Along each side of a screen printing machine's base, one member joins the tops of the front and rear legs, which are 50.8 mm square tubes standing 998.4 mm apart, and carries a 4.76 mm steel deck that also lies on the leg tops. Measured from the front leg's rear face, cross rails 38.1 mm high meet its inner side at 279 and 654 mm, and a hoisting block at 494 mm holds an eye bolt 44 mm inward from that side; lifted by one block a side, the 400 kg machine puts 400 x 9.81 / 2 = 1.96 kN on each member. The opening underneath is the way in to the blower and electrics and should stay tall, wash-up fluid may splash the base, and 400 members are needed a year.

Hoisting is the worst load, because it pulls up near the middle while the weight hangs toward the ends. Taken as a simple beam, the rail sees 1.96 kN x 998 mm / 4 = 490 N m.

I use mild steel tube, 50.8 mm wide, 38.1 mm high and with a 3 mm wall, sawn square to 998.4 mm and welded between the legs. At the weakest section, through the vent hole, the modulus is about 5,000 mm³, so the stress is about 100 N/mm² against a yield of 235. The welded deck and cross rails help further, and resist the twist from the offset eye bolt. A square 50.8 mm tube would take 12.7 mm from the opening for strength that isn't needed. The width matches the legs, so both side faces run through flush.

Welding closes both ends. A 6 mm hole in the underside lets the hot air out, which would otherwise blow through the last bead. Powder coat goes on after welding.

The model, in FreeCAD:

```python
"""Top side rail."""

import FreeCAD as App
import Part
from FreeCAD import Vector

INCH = 25.4
TUBE = 2 * INCH
LOW_TUBE = 1.5 * INCH
TUBE_WALL = 3
BASE_D = 1100
BAY_D = BASE_D - 2 * TUBE
VENT_HOLE = 6  # under each closed tube, for welding


def rounded(width, height, radius, length):
    """A bar along y with round corners, centred on the origin."""
    bar = Part.makeBox(width, length, height, Vector(-width / 2, -length / 2, -height / 2))
    corners = [e for e in bar.Edges if e.BoundBox.YLength > length / 2]
    return bar.makeFillet(radius, corners)


def box_tube(width, height, length):
    outside = rounded(width, height, 1.5 * TUBE_WALL, length)
    inside = rounded(width - 2 * TUBE_WALL, height - 2 * TUBE_WALL, TUBE_WALL / 2, length)
    return outside.cut(inside)


rail = box_tube(TUBE, LOW_TUBE, BAY_D)
rail = rail.cut(Part.makeCylinder(VENT_HOLE / 2, TUBE, Vector(0, 0, 0), Vector(0, 0, -1)))

result = rail
Part.show(result)
```
